A cable chain beside a gantry's long axis needs a bed for its lower run. Distances are from the table's front edge. The chain is 56 wide and 25 high, and its crossbars run 2.5 mm above its underside; its fixed end has two M4 screws 20 mm apart across the chain, at 275, and its lower run reaches back to 1,290 at full travel. Lines join it from the front at about 180. Three arms carry the bed at 320, 680 and 1,040, each with one M4 thread on the chain's centreline. The axis' side and the table's edge leave 77 mm of width, and the table ends at 1,300. A hand may press anywhere with 50 N. 40 a year, indoors.

The last arm stands 260 mm before the bed's rear end, so stiffness there decides the section. A flat 2 mm strip would bend over 100 mm under the hand. Folded to a U with sides 28 high it has about 16,900 mm⁴, and the end moves 50 x 260² x (360 + 260) / (3 x 70,000 x 16,900) = 0.6 mm. On the edge of one side, 30 mm off the middle, the hand also twists the open U, which has about 300 mm⁴ in torsion: 50 x 30 x 260 / (26,000 x 300) = 0.05 rad. That edge sinks up to 1.5 mm more, about 2 mm in all, and the loose chain follows it.

The sides also guide the chain. They stand 1 mm above it and leave 0.5 mm on each side, which makes the tray 61 wide. It runs 1,120 mm, from 180 to 1,300, so the lines lie in it before they enter the chain. The arms' screws need M4 button heads: 2.2 mm high, they stay 0.3 mm below the chain's crossbars.

5052-H32 sheet folds to a 2 mm inner radius without cracking and needs no coating indoors. The laser cuts the blank with its five 4.5 mm holes, three for the arms and two for the chain's end, and two folds shape it. Square top corners on the sides and raw laser edges would be sharp where a hand presses and the lines cross the front end. So the blank's four corners, which become those top corners, are cut to a 5 mm radius, and all its edges are deburred and broken by 0.3 mm before folding. The sides keep their full height back to 1,295, 5 mm past the reach of the chain's lower run.

The part in build123d (millimetres):

```python
"""Y tray, the chain's bed, the way up it is fitted.

x runs back from its front end, which lies 180 behind the table's front edge; z = 0 is its underside.
All edges of the blank are deburred and broken by 0.3 before folding, which isn't drawn.
"""

from build123d import *

Y_CHAIN = (25, 56, 35, 71)
TRAY_T = 2
TRAY_PLAY = 0.5
CHAIN_SCREW = 10
Y_TRAY = (180, 1300)
Y_TRAY_H = 28
TRAY_R = 5  # the sides' top corners, where a hand presses
Y_TRAY_HOLDS = (320, 680, 1040)
Y_CHAIN_START = 265
CLEAR = {3: 3.4, 4: 4.5, 5: 5.5, 6: 6.6, 8: 9}
UP = (0, 0, 1)
BOTH = (-1, 1)
CUT = Mode.SUBTRACT


def at(point, way=UP, along=None):
    return Plane(origin=point, z_dir=way, x_dir=along).location


def spots(points, way=UP, along=None):
    return [at(p, way, along) for p in points]


def pegs(points, way, d, length, mode=Mode.ADD):
    with Locations(*spots(points, way)):
        Cylinder(d / 2, length, align=(Align.CENTER, Align.CENTER, Align.MIN), mode=mode)


def drill(points, way, d, depth):
    """Holes into the face that looks along way."""
    pegs(points, -Vector(way), d, depth, CUT)


def trough(length, width, height, t):
    with BuildSketch(Plane.YZ) as section:
        with Locations((0, height)):
            RectangleRounded(width, 2 * height, 2 * t)
            RectangleRounded(width - 2 * t, 2 * (height - t), t, mode=CUT)
            Rectangle(width, height, align=(Align.CENTER, Align.MIN), mode=CUT)
    extrude(section.sketch, amount=length)


def tray_width(chain):
    return chain[1] + 2 * (TRAY_PLAY + TRAY_T)


def tray(ends, chain, height, holds, start):
    trough(ends[1] - ends[0], tray_width(chain), height, TRAY_T)
    drill([(x - ends[0], 0, TRAY_T) for x in holds], UP, CLEAR[4], TRAY_T)
    drill([(start + CHAIN_SCREW - ends[0], s * CHAIN_SCREW, TRAY_T) for s in BOTH], UP, CLEAR[4], TRAY_T)


with BuildPart() as way:
    tray(Y_TRAY, Y_CHAIN, Y_TRAY_H, Y_TRAY_HOLDS, Y_CHAIN_START)
    fillet(way.edges().filter_by(Axis.Y).group_by(Axis.Z)[-1], TRAY_R)

result = way.part
```
